Under each shoe in a pedal trainer lies a floor, welded into a steel rim that forms heel and side walls. Only the rim's inner wall is fastened, to the side plate that hangs on the pedal; the outer wall hangs free. From the toe end, the rim's straight walls run 190 mm, 134 mm apart inside, and then close in a half circle of 67 mm radius round the heel. A balance weight, 130 mm long from the toe end and as wide as the floor, is welded beneath. A foot presses with up to 430 N about 128 mm from the toe end. Shoes bring in dirt and some water. With two per machine, the yearly need is 4,000.

The rim settles the outline, so thickness is the real choice. I ignore the help of the weight and the heel, and take a strip 134 mm wide that stands out from the inner wall, as the outer one rests on nothing. With 430 N midway between the walls, 67 mm out, the moment is 430 × 67 = 28,800 N mm, or 28.8 N m. At 3 mm its modulus is 201 mm³, which gives 143 MPa. S355 yields at 355 MPa, about 2.5 times as much, which leaves a reserve for a hard kick.

The plate is laser cut, flat and without holes, 133.8 mm wide. It therefore has 0.1 mm at each side: it drops into the rim, holds the walls to width and leaves a tight seam to weld. The toe corners are rounded by 2 mm. Tumbling takes off the burr before welding, and powder coating seals the finished shell against wet shoes.

The model, in FreeCAD:

```python
"""Sole."""

import math
import FreeCAD as App
import Part
from FreeCAD import Vector

SHELL_WIDE = 140
SHELL_LONG = 260
SHELL_T = 3

HEEL_R = (SHELL_WIDE - SHELL_T) / 2
RIM_LEG = SHELL_LONG - SHELL_WIDE / 2
SOLE_R = HEEL_R - SHELL_T / 2 - 0.1
CORNER_R = 2

# a round end at +x, two small rounded corners at x = 0
inner = SOLE_R - CORNER_R
mid = CORNER_R * math.sqrt(0.5)
outline = Part.Wire([
    Part.Arc(Vector(RIM_LEG, -SOLE_R, 0), Vector(RIM_LEG + SOLE_R, 0, 0), Vector(RIM_LEG, SOLE_R, 0)).toShape(),
    Part.LineSegment(Vector(RIM_LEG, SOLE_R, 0), Vector(CORNER_R, SOLE_R, 0)).toShape(),
    Part.Arc(Vector(CORNER_R, SOLE_R, 0), Vector(CORNER_R - mid, inner + mid, 0), Vector(0, inner, 0)).toShape(),
    Part.LineSegment(Vector(0, inner, 0), Vector(0, -inner, 0)).toShape(),
    Part.Arc(Vector(0, -inner, 0), Vector(CORNER_R - mid, -inner - mid, 0), Vector(CORNER_R, -SOLE_R, 0)).toShape(),
    Part.LineSegment(Vector(CORNER_R, -SOLE_R, 0), Vector(RIM_LEG, -SOLE_R, 0)).toShape(),
])
sole = Part.Face(outline).extrude(Vector(0, 0, SHELL_T))

result = sole
Part.show(result)
```
